- The closing member of a small air valve that keeps a table level. A plunger pushes it down off its seat to let air through.
- Datum: the seat's plane. The seat's hole is 5.6 mm, and the poppet works below it in an 11.8 mm bore.
- A rubber disc, 7.5 mm across and 0.5 thick, is fixed to its top and does the sealing.
- A coil spring pushes it up: 10 mm outside, 0.8 wire, with its upper end 20.5 mm below the datum.
- Stroke: 5.2 mm, without tilting or sticking.
- Air enters the bore well below through a 3 mm passage and must pass the poppet freely.
- Dry air at 6 bar.
- 900 a year.

The poppet must be guided by its bore and still let air past. Hexagon bar does both. At 10 mm across flats it measures 11.55 mm over the corners, so six edges guide it with 0.25 mm of total play. The flats leave 109.4 - 86.6 = 23 mm² for air, three times the 3 mm passage.

The guided length is 19 mm, well over the bore's diameter, so the poppet does not tip when the plunger pushes off centre. On top, a turned boss, 7.5 mm across and 1 mm high, matches the rubber disc and centres it for gluing. Below, an 8 mm peg, 4 mm long, enters the spring's 8.4 mm bore.

C360 brass turns cleanly, slides well in a dry bore and does not rust. Only the two ends are turned, and tumbling takes the burrs off the guiding edges.

The model, in FreeCAD:

```python
"""Poppet. Z = 0 is the top of the boss, 0.5 mm below the seat's plane when the valve is shut."""

import FreeCAD as App
import Part
from FreeCAD import Vector
from math import cos, radians, sin, sqrt

POPPET_AF = 10
POPPET_H = 20
POPPET_PEG_D = 8
POPPET_PEG_H = 4
DISC_D = 7.5
DISC_BOSS_H = 1


def polar(r, angle):
    return r * cos(radians(angle)), r * sin(radians(angle))


def rod(d, low, high):
    return Part.makeCylinder(d / 2, high - low, Vector(0, 0, low))


def hexagon(across, low, high):
    points = [Vector(*polar(across / sqrt(3), a), low) for a in range(0, 360, 60)]
    face = Part.Face(Part.makePolygon(points + points[:1]))
    return face.extrude(Vector(0, 0, high - low))


poppet = hexagon(POPPET_AF, -POPPET_H, -DISC_BOSS_H)
poppet = poppet.fuse(rod(DISC_D, -DISC_BOSS_H, 0))
poppet = poppet.fuse(rod(POPPET_PEG_D, -POPPET_H - POPPET_PEG_H, -POPPET_H))

result = poppet.removeSplitter()
Part.show(result)
```
